The drive axle of a 460 kg sweeping vehicle hangs under two frame rails. One of these parts on each side joins axle to rail.

Positions are from the vehicle's centre plane and the wheel axis:
- The rail is steel tube, 3 mm in the wall. Its underside runs from 343 to 373 mm out, with both edges rounded to 4.5 mm.
- The axle housing has a flat pad from 298 to 362 mm out and 50 mm ahead of and behind the wheel axis, with two M10 threads 318 mm out, 36 mm ahead and 36 mm behind.
- The pad may lie up to 12 mm under the rail.
- The axle must come off with hand tools, its screws turned from above.
- Peak wheel torque is 170 N m a side, in both directions, and the part has to react it.
- Road water and grit. 600 a year.

Weight simply presses the pad up under the rail; wheel torque is the harder case. Over the 72 mm between the screws, 170 N m pulls one of them with about 2,360 N, 25 mm inside the rail's edge. That bends half the plate, 60 mm wide, with 59 N m.

At 8 mm thick the stress is 92 MPa. At 5 mm it would be 236 MPa, the yield of S235, so I take 8 mm.

The plate is 76 × 120 mm, laser-cut and flat. It overlaps the rail by 25 mm and stops 5 mm short of its outer face, which leaves room for a weld against the rail's rounded edge. The screw pulls 50 mm inside that weld and would peel it open if it were alone, so a second weld must run the plate's full length along the rail's inner edge. That one takes about 4,720 N, which is 39 MPa on 60 mm of a 2 mm throat. The other 51 mm stand inward and carry two 11 mm clearance holes. The screw heads lie on top, 17 mm clear of the rail, where a key reaches them. Corners are rounded to 8 mm.

CAD program (CadQuery, mm):

```python
"""Axle plate: x out from the centre plane, y to the rear from the wheel axis, z up from the road, which lies 200 below that axis."""

import cadquery as cq

SIDES = (1, -1)

RAIL = (30, 60, 3)
RAIL_X = 358
RAIL_Z = 300
RAIL_OUT = RAIL_X + RAIL[0] / 2
RAIL_LOW = RAIL_Z - RAIL[1] / 2

AXLE_FIX = [(318, s * 36) for s in SIDES]

result = (
    cq.Workplane("XY", origin=(292, 0, RAIL_LOW - 8))
    .box(RAIL_OUT - 5 - 292, 120, 8, centered=(False, True, False))
    .edges("|Z")
    .fillet(8)
    .faces(">Z")
    .workplane(origin=(0, 0, RAIL_LOW))
    .pushPoints(AXLE_FIX)
    .hole(11)
)
```
